Two of these carry a small camera's circuit board on its tilt axis, one at each side, so 6,000 are needed a year. Measured from the board's centre line and back face, the board has a 3.2 mm hole at 10.2 mm for a 4-40 screw from the front, which reaches 2.4 mm behind the board. The tilt axis runs level with that hole, 5.4 mm behind the board. On it sits a stock nylon bush with a pressed-in body 4.4 mm across and 1.6 mm long; its 5.8 mm flange must bear on a face turned outward, 16.3 mm from the centre line. If the tilt drive stalls, one hinge sees up to 35 N across its axis, centred 16.2 mm from the centre line; at most 27 N of it pulls square away from the board. Use is indoors, and there is no room for a loose nut.

The board's hole and the bush need two faces at right angles, so the part is a small angle. At 6,000 a year it is stamped from DC01 steel, then tapped, reamed, tumbled and zinc plated.

The 1.6 mm thickness matches the bush's body and gives 2.5 turns of 4-40 thread, so no nut is needed. The tapped hole lies 6.1 mm from the outward face and the reamed one 5.4 mm from the board, as the neighbours ask. Both legs run 3.2 mm past their hole's centre, and the 6.3 mm width leaves 0.95 mm of steel each side of the bush.

The bend is 0.8 mm inside and 2.4 mm outside. The flange starts 2.5 mm from the board, so it just sits on flat metal; a wider bend would tip it. With 27 N pulling the angle off the board, 6 mm from the screw, the section through the thread sees 27 x 6 / 1.48 = 109 MPa, below this soft steel's yield.

The model, in build123d:

```python
"""Hinge bracket.

x = 0 is the outward face, 16.3 mm from the board's centre line, and x runs towards that line.
z = 0 is the board's back face, and z runs away from the board. y = 0 is level with both holes.
"""

from build123d import *

SCREW_D = 2.84
BRACKET_W, BRACKET_T, BRACKET_BEND_R = 6.3, 1.6, 0.8
LONG_LEG, LONG_HOLE = 9.3, 6.1
SHORT_LEG, SHORT_HOLE = 8.6, 5.4
BUSH_D = 4.4
short_leg_hole = BUSH_D

with BuildPart() as bracket:
    with BuildSketch(Plane.XZ) as section:
        Polygon((0, 0), (LONG_LEG, 0), (LONG_LEG, BRACKET_T), (BRACKET_T, BRACKET_T), (BRACKET_T, SHORT_LEG), (0, SHORT_LEG), align=None)
        fillet(section.vertices().sort_by_distance((BRACKET_T, BRACKET_T))[0], BRACKET_BEND_R)
        fillet(section.vertices().sort_by_distance((0, 0))[0], BRACKET_BEND_R + BRACKET_T)
    extrude(amount=BRACKET_W / 2, both=True)
    with Locations((LONG_HOLE, 0, BRACKET_T)):
        Hole(SCREW_D / 2, BRACKET_T)
    with Locations(Plane.YZ.offset(BRACKET_T) * Pos(0, SHORT_HOLE)):
        Hole(short_leg_hole / 2, BRACKET_T)

result = bracket.part
```
